A servo motor turns the base axis of a robot through this pinion. Distances run from the motor's mounting face. The shaft is 28 mm thick with an 8 mm key; it has a shoulder at 4.5 mm, ends at 58 mm and has an M10 thread in its end, for which there is a washer 34 mm across and 8 mm thick. The mating wheel has 100 teeth of module 2, lies between 104 and 124 mm, and its axis is 126 mm away. A ball bearing of 45 × 75 × 16 sits in the housing wall from 84 to 100 mm, and the reducer's end face is at 130 mm. The peak torque is 49 N m and the speed about 3000 rpm, in grease. Yearly need: 300.

The centre distance and the wheel fix 26 teeth. The wheel's middle lies 56 mm past the end of the shaft, so the pinion is a long sleeve whose teeth overhang. At 49 N m the tooth force is 49 / 0.026 = 1.9 kN. The bearing takes it right beside the teeth, on a 45 mm journal ground for a light press fit, and the 56 mm tooth ends form its shoulder.

The teeth run from 100 to 124 mm, so they cover the wheel with 4 mm to spare. Their bending stress is about 1900 / (20 × 2 × 0.35) = 136 MPa. Case-hardened 16MnCr5 bears this with a hard flank and a tough core. The piece is turned, broached, hobbed, hardened and ground.

The 28 mm bore ends at 60 mm, 2 mm beyond the shaft, so the washer clamps the sleeve against the motor's shoulder. From there a 36 mm bore lets the washer and its screw in, and leaves 5.5 mm under the tooth roots.

The model, in CadQuery:

```python
"""J1 pinion."""

import math
import cadquery as cq

PRESS = 0.03  # twice the press of the bearing on its journal
KEY = {14: (5, 2), 19: (6, 2.5), 28: (8, 3)}  # DIN 6885: width, and height over the shaft
KEY_ROOM = 0.3  # over a key
END_WASHER = {5: (18, 3), 6: (25, 4), 10: (34, 8)}  # hardened, and thick enough to span a hub's bore: across, thick

# An AC servo with brake and absolute encoder. Its shaft points along +z from the mounting face.
SERVO_SHAFT = 28
SERVO_REACH = 58
SERVO_END_SCREW = 10
SHIELD = 3
SHOULDER = SHIELD + 1.5  # the shaft's shoulder holds each hub clear of the end shield

REDUCER_LENGTH = 135

# Pinion and centre gear ahead of a hollow reducer.
MODULE = 2
PINION_TEETH = 26
GEAR_WIDTH = 20
GEAR_GAP = 6  # from the reducer's input end to the wheel
HUB = 44  # of the pinion
BACKLASH = 0.12  # of each gear
PINION_BEARING, PINION_OVER = (45, 75, 16), 4  # a 6009 next to the teeth of the J1 pinion, which stand this far over their wheel
J1_FACE = 85
J1_MOTOR_FACE = 350


def polar(radius, angle):
    return radius * math.cos(math.radians(angle)), radius * math.sin(math.radians(angle))


def gear_outline(plane, module, teeth):
    """Involute teeth of 20 degrees; one of them points along x."""
    pitch, pressure = module * teeth / 2, math.radians(20)
    base, root, tip = pitch * math.cos(pressure), pitch - 1.25 * module, pitch + module

    def half(radius):
        roll = math.acos(min(base / radius, 1))
        return math.degrees((math.pi * module / 2 - BACKLASH) / (2 * pitch) + math.tan(pressure) - pressure - math.tan(roll) + roll)

    foot, step = max(root, base), 360 / teeth
    middle = (foot + tip) / 2
    wire = plane.moveTo(*polar(root, -half(foot)))
    for angle in (k * step for k in range(teeth)):
        if foot > root:
            wire = wire.lineTo(*polar(foot, angle - half(foot)))
        wire = (
            wire.threePointArc(polar(middle, angle - half(middle)), polar(tip, angle - half(tip)))
            .threePointArc(polar(tip, angle), polar(tip, angle + half(tip)))
            .threePointArc(polar(middle, angle + half(middle)), polar(foot, angle + half(foot)))
        )
        if foot > root:
            wire = wire.lineTo(*polar(root, angle + half(foot)))
        wire = wire.threePointArc(polar(root, angle + step / 2), polar(root, angle + step - half(foot)))
    return wire.close()


# In its motor's frame: it stands on the shaft's shoulder, and the end washer bears on seat.
teeth_from = J1_MOTOR_FACE - J1_FACE - REDUCER_LENGTH - GEAR_GAP - GEAR_WIDTH - PINION_OVER
end = teeth_from + GEAR_WIDTH + PINION_OVER
seat = SERVO_REACH + 2
journal_from = teeth_from - (PINION_BEARING[2] + 1)

teeth = gear_outline(
    cq.Workplane("XY", origin=(0, 0, teeth_from)), MODULE, PINION_TEETH
).extrude(end - teeth_from)

hub = (
    cq.Workplane("XY", origin=(0, 0, SHOULDER))
    .circle(HUB / 2)
    .extrude(journal_from - SHOULDER)
)
journal = (
    cq.Workplane("XY", origin=(0, 0, journal_from))
    .circle((PINION_BEARING[0] + PRESS / 2) / 2)
    .extrude(teeth_from - journal_from)
)

chamfer = 0.4
bore_r = SERVO_SHAFT / 2
washer_r = (END_WASHER[SERVO_END_SCREW][0] + 2) / 2
bore = (
    cq.Workplane("XZ")
    .polyline([
        (0, SHOULDER),
        (bore_r + chamfer, SHOULDER),
        (bore_r, SHOULDER + chamfer),
        (bore_r, seat - chamfer),
        (bore_r + chamfer, seat),
        (washer_r, seat),
        (washer_r, end - chamfer),
        (washer_r + chamfer, end),
        (0, end),
    ])
    .close()
    .revolve(360, (0, 0, 0), (0, 1, 0))
)

# Seat of a DIN 6885 key, toward +x.
wide, high = KEY[SERVO_SHAFT]
keyway = cq.Workplane("XY").box(bore_r + high + KEY_ROOM, wide, end, centered=(False, True, False))

result = teeth.union(journal).union(hub).cut(bore).cut(keyway)
```
